Two castings, a robot's shoulder and its elbow, need a straight link between them. Their round end faces stand 430 mm apart, and a wiring harness runs through the middle.

Each casting has a spigot Ø88.94 × 30 mm with a 2 mm root radius and a Ø74 bore. Measured from its face, each spigot has:
- eight M5 threads at 11 mm, from 22.5° in steps of 45°;
- four M3 threads at 8 mm, at 5°, 175°, 185° and 355°, for the studs of a trim collar;
- a Ø5 pin at 5 mm, at 90° on the shoulder and -90° on the elbow, each counted about the spigot's own outward axis, so that both pins lie on one line. The link must set the elbow's axis parallel to the shoulder's.

Retaining compound fills the play on the spigots. Bending reaches 346 N m at the shoulder end. The outside shows. Weight counts, as the shoulder lifts it. 400 a year.

A constant section of this length is best bought as tube: 6061-T6, Ø95 × 3.5 mm, sawn, faced to 430 mm and anodised. It weighs about 1.1 kg.

Both ends are bored to Ø89 for 32 mm, which gives the compound a 0.06 mm gap on diameter and 2 mm of room beyond the spigot. A 2 mm chamfer clears the root radius. The wall left there is 3 mm, and 346 N m gives 346,000 / 19,300 = 18 MPa. The eight Ø5.5 holes take 15% of the circumference, so about 21 MPa before local peaks.

A notch 5.04 mm wide in each end takes the pin. Both notches are cut in one line, because they decide whether the two axes are twisted against each other. The end faces are turned parallel, because they decide whether one axis leans against the other. The notches are deeper than the pin needs, so the end faces, not the pins, set the length. The screw holes are drilled in a jig.

CAD program (CadQuery, mm):

```python
"""Upper arm tube."""

import math
import cadquery as cq

UPPER_ARM = 620
SLIP = 0.04
CLEAR = {3: 3.5, 5: 5.5}
SHOULDER_BRANCH_END, ELBOW_BRANCH_END = 106, 84
SPIGOT_ROOT = 2
COLLAR_SCREWS = (5, 175)
COLLAR_SCREW_AT = 8
TUBE, TUBE_WALL = 95, 3.5
TUBE_LENGTH = UPPER_ARM - SHOULDER_BRANCH_END - ELBOW_BRANCH_END
TUBE_SEAT = 89
TUBE_SPIGOT = 30
TUBE_SCREW_AT = 11
TUBE_SCREWS = 8
TUBE_PIN, TUBE_PIN_AT, TUBE_PIN_SIDE = 5, 5, 90  # a pin in each spigot and a notch in each end of the tube keep the elbow's axis from twisting against the shoulder's


def spaced(count, first=0):
    return [first + 360 * k / count for k in range(count)]


def polar(radius, angle):
    return radius * math.cos(math.radians(angle)), radius * math.sin(math.radians(angle))


def radial(angle, radius, z):
    """The plane that looks outward from the z axis."""
    return cq.Plane(origin=(*polar(radius, angle), z), xDir=(0, 0, 1), normal=(*polar(1, angle), 0))


def tube_screws():
    """Angle, distance from the tube's end and thread of each screw and collar spacer."""
    return [(a, TUBE_SCREW_AT, 5) for a in spaced(TUBE_SCREWS, 180 / TUBE_SCREWS)] + [(a + half, COLLAR_SCREW_AT, 3) for half in (0, 180) for a in COLLAR_SCREWS]


def tube_section():
    """(radius, z) points of the wall, with a chamfer at the mouth of each seat."""
    outside, seat, bore, deep = TUBE / 2, TUBE_SEAT / 2, TUBE / 2 - TUBE_WALL, TUBE_SPIGOT + 2
    return [
        (outside, 0),
        (outside, TUBE_LENGTH),
        (seat + SPIGOT_ROOT, TUBE_LENGTH),
        (seat, TUBE_LENGTH - SPIGOT_ROOT),
        (seat, TUBE_LENGTH - deep),
        (bore, TUBE_LENGTH - deep),
        (bore, deep),
        (seat, deep),
        (seat, SPIGOT_ROOT),
        (seat + SPIGOT_ROOT, 0),
    ]


tube = cq.Workplane("XZ").polyline(tube_section()).close().revolve(360, (0, 0, 0), (0, 1, 0))

for angle, at, thread in tube_screws():
    holes = (
        cq.Workplane(radial(angle, TUBE / 2 + 1, 0))
        .pushPoints([(at, 0), (TUBE_LENGTH - at, 0)])
        .circle(CLEAR[thread] / 2)
        .extrude(-TUBE_WALL - 2)
    )
    tube = tube.cut(holes)

notches = (
    cq.Workplane(radial(TUBE_PIN_SIDE, TUBE / 2 + 1, 0))
    .pushPoints([(0, 0), (TUBE_LENGTH, 0)])
    .slot2D(2 * TUBE_PIN_AT + 2 + TUBE_PIN + SLIP, TUBE_PIN + SLIP)
    .extrude(-TUBE_WALL - 2)
)
tube = tube.cut(notches)

result = tube
```
